Four of these hold a robot's lid above its top frame and tie the two together.

1. The frame's top face and the lid's underside are 20 mm apart.
2. Lid and frame both have holes for M5 screws, 21 mm apart and in line with each other. The frame is 12 mm thick. The lid is 2 mm thick, with a 1 mm sealing washer under each screw's head.
3. For service the lid's screws are taken out from above and it swings up on hinges at the rear, while the rest stays on the frame.
4. When the robot brakes hard, 80 kg of equipment on the lid slows at 3.8 m/s², which puts about 80 N sideways on each rest.
5. It sits inside the sealed body, but gets damp when the lid is open.
6. We need 400 a year.

Both sets of screws share the same two axes, so each hole is tapped M5 right through the 20 mm height. A 20 mm screw from below passes the 12 mm frame and enters by 8. The lid's 12 mm screw passes 3 mm of washer and lid, and enters from above by 9. That leaves 3 mm between their tips, and the lid opens without loosening the rest.

A block with two threads resists turning, which two separate round spacers would leave to friction. The plan is a slot shape, 14 mm wide and 35 long, with 4.5 mm of metal beside each thread. The 80 N is small for that section.

It is milled from 6061-T6, which holds a better thread than soft sheet alloys, and anodised against damp.

CAD program (CadQuery, mm):

```python
"""Deck rest. Tapped through: screwed to the top frame from below, and to the deck from above."""

import cadquery as cq

REST_PITCH = 21
REST_W, REST_H = 14, 20
SIDES = (-1, 1)

result = (
    cq.Workplane("XY")
    .slot2D(REST_PITCH + REST_W, REST_W)
    .extrude(REST_H)
    .faces(">Z")
    .workplane(origin=(0, 0, REST_H))
    .pushPoints([(s * REST_PITCH / 2, 0) for s in SIDES])
    .hole(5)
)
```
